- Closes the lower end of a small emergency-stop case on a belt, and holds the strain relief of its lead.
- Datum: centre of the case's open end.
- The case measures 40 × 26 mm outside, with 4 mm corners and 2 mm walls.
- Two bosses, 8 mm across with M3 threads, end level with the opening at 14.5 mm either side of the centre, on the long axis.
- The lead enters at the centre through a snap-in bushing. This needs a 1.5 mm wall and an 8 mm hole with flats 7.3 mm apart.
- The wearer may tug the lead. Splashes, no immersion.
- 60 a year; no tooling.

The bushing decides the thickness: it snaps into a 1.5 mm wall, so the whole lid is 1.5 mm. Its hole has the two flats, which stop the bushing and lead from twisting.

Sixty small lids do not pay for a mould. The lid is sintered from PA12, which also lets lips grow from a thin plate, and dyed black.

There are two lips, 32 mm long and 2 mm high, along the long sides only. They sit 0.3 mm inside the case walls and pass clear of the bosses. They only guide the lid into the opening: the two screws have 0.2 mm of play all round in their holes, less than the lips' 0.3 mm, so the screws both hold the lid and set its place, to within 0.2 mm. The screw holes are 3.4 mm, which leaves room for printing scatter. The outline follows the case, so no edge stands out on the belt.

The part in CadQuery (millimetres):

```python
"""Stop lid."""

import cadquery as cq

SIDES = (-1, 1)  # left, right
CLEARANCE = {2: 2.4, 2.5: 2.9, 3: 3.4, 4: 4.5, 5: 5.5, 6: 6.6}
STOP_CASE = (40, 26, 56)
STOP_LID_T = 1.5
STOP_SCREW_X = 14.5
WALL = 2
BUSH_HOLE = 8
BUSH_FLATS = 7.3
STOP_SCREWS, STOP_CORNER = [(s * STOP_SCREW_X, 0) for s in SIDES], 4


def bushing_hole(depth):
    """Two flats keep a strain relief bushing from turning."""
    flats = cq.Workplane("XY").rect(2 * BUSH_HOLE, BUSH_FLATS).extrude(depth)
    return cq.Workplane("XY").circle(BUSH_HOLE / 2).extrude(depth).intersect(flats)


lid = (
    cq.Workplane("XY")
    .rect(*STOP_CASE[:2])
    .extrude(-STOP_LID_T)
    .edges("|Z")
    .fillet(STOP_CORNER)
    .faces(">Z")
    .workplane(origin=(0, 0, 0))
    .pushPoints(STOP_SCREWS)
    .hole(CLEARANCE[3])
    .cut(bushing_hole(-STOP_LID_T))
)

# lips that guide it into the case
lip_y = (STOP_CASE[1] - 3 * WALL - 0.6) / 2
lips = (
    cq.Workplane("XY")
    .pushPoints([(0, s * lip_y) for s in SIDES])
    .box(STOP_CASE[0] - 2 * STOP_CORNER, WALL, WALL, centered=(True, True, False))
)

result = lid.union(lips)
```
